- A hollow axle carries a magnet ring over a reader on a robot joint's circuit board. This part steadies the axle at the board, and centres the board on it during assembly.
- Datum: the board's upper face. The board is 1.6 mm thick with a 22 mm hole.
- The axle is 19.48 mm across, and steps up to 20 mm at 3.8 mm below the datum.
- The magnet ring turns 1.3 mm above the datum.
- Round the axle the motor's shaft spins at up to 3,030 rpm. It is 21 mm across inside and 25 mm outside, and ends 3.2 mm below the datum.
- The axle may wander by 0.1 mm at most from the middle.
- It turns at up to 30 rpm, one turn each way. No grease may reach the reader, and chips would spoil it.
- The part must stay in the board when the axle is drawn out.
- 4,500 a year.

Acetal runs dry on aluminium, and at 30 rpm the surface moves only 0.03 m/s, so neither grease nor a rolling bearing is needed.

The body is 22.16 mm across and is pressed into the 22 mm hole, which holds it without adhesive. Pressing closes the bore by about as much, so it is turned at 19.8 mm and ends near 19.64 mm. That leaves the axle 0.08 mm on the radius, inside the allowed 0.1.

A lip, 23.2 mm across and 0.6 mm high, stops the bush at the board's face and stays 0.7 mm under the magnet ring. The body is 2.2 mm long: it passes through the board and ends 1 mm above the spinning motor shaft, and 1.6 mm before the axle's step. Its lower edge is chamfered to enter the hole.

Bore and seat are turned from rod in one chucking, so that the board is centred truly.

CAD program (CadQuery, mm):

```python
"""Large steady bush."""

import cadquery as cq

EDGE = 0.3
AXLE_STEP = 0.25
STEADY_WALL, STEADY_LIP, STEADY_L, STEADY_TIGHT, STEADY_PLAY = 1, 0.6, 2.2, 0.08, 0.07

axle = (8.5, 10)
axle_seat = axle[1] - AXLE_STEP
steady_hole = axle[1] + STEADY_WALL


def steady_bush():
    """Carries the axle's end beside the reader, and centres the board on it while the posts are tightened.
    It is drawn as turned; pressed into the board, its bore closes to STEADY_PLAY beyond axle_seat. The axle's radius is 0.01 less than axle_seat, which leaves 0.08."""
    bore, r, lip = axle_seat + STEADY_PLAY + STEADY_TIGHT, steady_hole + STEADY_TIGHT, steady_hole + STEADY_LIP
    flange = cq.Workplane("XY").circle(lip).circle(bore).extrude(STEADY_LIP)
    return (
        cq.Workplane("XY")
        .circle(r)
        .circle(bore)
        .extrude(-STEADY_L)
        .union(flange)
        .faces("<Z")
        .edges()
        .chamfer(EDGE)
    )


result = steady_bush()
```
